Inside a joint's output bearing (40 mm bore, 10 mm wide) sits a hub that clamps the inner ring from behind and keeps the gear grease from the outside. With z = 0 at its front, the ring's rear face is at z = 7, a flange ends 0.2 mm ahead of the hub, and the planet carrier and the planets' shims bear on its back at z = 8.4. Three 5 mm pins on a 14.25 mm radius pass through and each bring half of a planet's load, 1.05 kN at peak; three M4 screws pass on a 15 mm radius midway between them, and a floating 10.5 mm sun gear ends at z = 7.8 on the axis with 0.2 mm of end play to keep. The output tilts with up to 30 N m, and 1,000 hubs are needed a year.

The bearing's inner ring has to keep its close fit when the joint is warm, so its journal is steel: 42CrMo4 bar, already quenched and tempered, turned, drilled and reamed. Journal and shoulder are then ground.

The journal is 39.99 mm and 7 mm long. A 43.4 mm collar, 1.4 mm thick, bears on the inner ring only. The pin holes are reamed to 4.99 mm for a light press, and the screws get 4.5 mm clearance, so the pins alone set the angular position.

The middle stays closed, which keeps the grease in. A front pocket of 19 mm, 5.5 mm deep, takes out about 12 g of steel and still leaves 2.25 mm beside the pin holes. A 12 mm recess in the back, 0.8 mm deep, gives the sun its end play and leaves a 2.1 mm floor between the two.

CAD program (CadQuery, mm):

```python
"""Output hub."""

from math import hypot
import cadquery as cq

LEAD = 0.3  # lead-in chamfer
BREAK = 0.2  # broken edge
SEAT = 0.01  # play of the journal in the bearing's ring, and light press of the pins in their holes
CLEAR = {2: 2.4, 3: 3.4, 4: 4.5}  # ISO 273 medium
MAIN_BEARING = (40, 52, 10)  # 3808-2RS, two rows of balls in angular contact; its seals close the gear room
MAIN_SHOULDER_D = 43.4
MAIN_JOURNAL_D = MAIN_BEARING[0] - SEAT
CLAMP_GAP = 0.2  # between flange and output hub, so that they clamp the inner ring at any width that it may have
PLANETS = 3
MODULE = 0.5
SECOND_SUN_TEETH = 19
OUTPUT_PLANET_TEETH = 38
OUTPUT_ORBIT = MODULE * (SECOND_SUN_TEETH + OUTPUT_PLANET_TEETH) / 2  # the planets' pins are also the output dowels
OUTPUT_NEEDLES = (5, 8, 10)  # needle cage: pin, bore, planet's width
DOWEL_HOLE = OUTPUT_NEEDLES[0] - SEAT
FLANGE_RIM, FLANGE_T = 4.5, 7.3
FLANGE_PCD = 30
OUTPUT_JOURNAL_L, OUTPUT_COLLAR = FLANGE_RIM + MAIN_BEARING[2] - FLANGE_T - CLAMP_GAP, 1.4
OUTPUT_HUB_L = OUTPUT_JOURNAL_L + OUTPUT_COLLAR
OUTPUT_POCKET, SUN_RECESS = (19, 5.5), (12, 0.8)  # in the hub's front and back: diameter, depth
OUTPUT_HUB_OUTSIDE = [(MAIN_JOURNAL_D, 0, LEAD), (MAIN_JOURNAL_D, OUTPUT_JOURNAL_L), (MAIN_SHOULDER_D, OUTPUT_JOURNAL_L), (MAIN_SHOULDER_D, OUTPUT_HUB_L, BREAK)]
OUTPUT_HUB_FRONT = [(OUTPUT_POCKET[0], 0, BREAK), OUTPUT_POCKET, (0, OUTPUT_POCKET[1])]
OUTPUT_HUB_BACK = [(SUN_RECESS[0], OUTPUT_HUB_L), (SUN_RECESS[0], OUTPUT_HUB_L - SUN_RECESS[1]), (0, OUTPUT_HUB_L - SUN_RECESS[1])]


def chamfered(corners):
    """The (radius, z) points of a profile, with its chamfers cut."""
    points, out = [(c[0] / 2, c[1]) for c in corners], []
    for k, (corner, (r, z)) in enumerate(zip(corners, points)):
        if len(corner) < 3:
            out.append((r, z))
            continue
        for r1, z1 in (points[k - 1], points[(k + 1) % len(points)]):
            share = corner[2] / hypot(r1 - r, z1 - z)
            out.append((r + (r1 - r) * share, z + (z1 - z) * share))
    return out


result = (
    cq.Workplane("XZ")
    .polyline(chamfered(OUTPUT_HUB_OUTSIDE + OUTPUT_HUB_BACK + OUTPUT_HUB_FRONT[::-1]))
    .close()
    .revolve(360, (0, 0), (0, 1))
    .copyWorkplane(cq.Workplane("XY", origin=(0, 0, OUTPUT_HUB_L)))
    .polarArray(OUTPUT_ORBIT, 0, 360, PLANETS)
    .cskHole(DOWEL_HOLE, DOWEL_HOLE + 2 * BREAK, 90)
    .polarArray(FLANGE_PCD / 2, 180 / PLANETS, 360, PLANETS)
    .hole(CLEAR[4])
)
```
